Nitrogen for drying wafers has to be heated and spread along a bowl by a single block. 150 a year.

Datum: middle of the face toward the bowl; x across, y toward the motor, z outward, mm.
- Seat: 34 × 156, six M4 screws at x = ±12, y = -71, 0 and 71.
- Gas leaves at x = 0 through eight 11.5 openings, pitch 18, from y = -63 to 63.
- Inlet fitting: G1/4, on the side x = -17, at y = 52, z = 21.5.
- Heater: 375 W cartridge, 9.5 × 140, G3/8 thread, inserted from the motor's end.
- Pressure switch, G1/8, at the inlet. Temperature switch, G1/8, with a 4 × 15 probe in the gas that leaves the heater.
- On top, M4 threads for a thermal cut-out near the hot end and an earth wire.
- 113 to 170 L/min at up to 241 kPa, about 85 °C; the block itself stays below 130 °C.
- No rust or particles.

The gas should pass the heater before it reaches any jet, so the block holds two bores one above the other. Gas enters beside the heater's head, runs 114 mm along the cartridge in a 12.7 mm bore, turns at the far end and comes back through a 6.5 mm gallery to the jets. The gap round the heater is 1.6 mm. The cartridge's first 26 mm, from its seat to the inlet, lie outside the stream and would overheat, so it must be ordered with that length unheated.

Eight 1 mm jets have 6.3 mm² together against the gallery's 33 mm², so the jets set the flow and share it nearly evenly.

The block is milled from 316L flat bar, 34 × 156 × 38.5 mm, gun-drilled from both ends and electropolished. Cross-drilled bores need no welds. The height gives 2.9 mm between the two bores.

The turning chamber is a G1/4 port closed by a plug. The temperature switch enters it from the side, so its probe meets the gas straight after the heater. The thinnest wall, 1.4 mm, is between the heater's thread and the end screws, ample for 2.4 bar.

The part in FreeCAD (millimetres):

```python
"""Gas manifold."""

import FreeCAD as App
import Part
from FreeCAD import Vector

CLEAR = {3: 3.4, 4: 4.5, 5: 5.5, 6: 6.6, 8: 9}
G_1_8, G_1_4, G_3_8, G_3_4 = 9.73, 13.16, 16.66, 26.44  # ISO 228, parallel: each fitting seals by its ring on the flat round the port, without tape
PIPE_CORE = {G_1_8: 8.8, G_1_4: 11.8, G_3_8: 15.08, G_3_4: 24.5}  # tap drills, within the standard's minor diameters
PAD_W = 34
PAD_L = 156
NOZZLES, NOZZLE_PITCH, MANIFOLD_SCREWS = 8, 18, (24, 71, 2, 3)
SIDE_PORT = 52
SIDE_PORT_L = 14
GALLERY_L = PAD_L - 12
HEATER_BORE = 12.7
GAS_JET = 1
PORT_DEPTH = 10
GAS_BAR_H, HEATER_H, HEATER_BORE_L, JET_GALLERY, JET_GALLERY_H, RETURN_H, RETURN_L = 38.5, 21.5, 141, 6.5, 9, 11.5, 22
PORT_CORE_L = 12.2
X, Y, Z = Vector(1, 0, 0), Vector(0, 1, 0), Vector(0, 0, 1)


def grid_of(dx, dy, nx=2, ny=2):
    return [((i - (nx - 1) / 2) * dx, (j - (ny - 1) / 2) * dy) for i in range(nx) for j in range(ny)]


def drill(part, places, way, d, depth):
    for p in places:
        part = part.cut(Part.makeCylinder(d / 2, depth, Vector(*p), way))
    return part


def passage(part, places, way, d, depth):
    """Holes that end in the drill's point."""
    part = drill(part, places, way, d, depth)
    for p in places:
        part = part.cut(Part.makeCone(d / 2, 0, 0.3 * d, Vector(*p) + way * depth, way))
    return part


def pipe_port(part, at, way, depth=PORT_CORE_L):
    """G1/4, with its core hole."""
    part = drill(part, [at], way, G_1_4, PORT_DEPTH)
    return passage(part, [at], way, PIPE_CORE[G_1_4], depth)


def at_z(points, z):
    return [(p[0], p[1], z) for p in points]


JETS = grid_of(0, NOZZLE_PITCH, 1, NOZZLES)


def manifold_bar(side, height, inlet, hole):
    """The bar, its six screw holes and the G1/4 inlet in one side: -1 is x = -17."""
    part = Part.makeBox(PAD_W, PAD_L, height, Vector(-PAD_W / 2, -PAD_L / 2, 0))
    part = drill(part, at_z(grid_of(*MANIFOLD_SCREWS), 0), Z, hole, height)
    return pipe_port(part, (side * PAD_W / 2, SIDE_PORT, inlet), X * -side, SIDE_PORT_L)


THERMOSTAT_Y = -50
MANIFOLD_EARTH_Y, TOP_THREAD = 40, 6
SENSOR_PORT = (PAD_W / 2, -59, 10.5)


def make_gas_manifold():
    """All the gas sweeps the cartridge heater from the inlet to its tip, turns behind the plug, and runs back under it to eight jets."""
    part = manifold_bar(-1, GAS_BAR_H, HEATER_H, CLEAR[4])
    part = passage(part, [(0, PAD_L / 2, HEATER_H)], -Y, HEATER_BORE, HEATER_BORE_L)
    part = drill(part, [(0, PAD_L / 2, HEATER_H)], -Y, G_3_8, PORT_DEPTH)  # G3/8 for the heater
    part = drill(part, [(PAD_W / 2, SIDE_PORT, HEATER_H)], -X, G_1_8, PAD_W / 2)  # G1/8 for the pressure switch
    part = pipe_port(part, (0, -PAD_L / 2, RETURN_H), Y, RETURN_L)
    part = passage(part, [(0, -PAD_L / 2, JET_GALLERY_H)], Y, JET_GALLERY, GALLERY_L)
    part = drill(part, at_z(JETS, 0), Z, GAS_JET, JET_GALLERY_H)
    part = drill(part, [SENSOR_PORT], -X, G_1_8, PORT_DEPTH)  # G1/8 for the temperature switch
    part = passage(part, [SENSOR_PORT], -X, PIPE_CORE[G_1_8], PAD_W / 2)
    part = drill(part, [(0, y, GAS_BAR_H) for y in (THERMOSTAT_Y, MANIFOLD_EARTH_Y)], -Z, 4, TOP_THREAD)
    return part.removeSplitter()


result = make_gas_manifold()
Part.show(result)
```
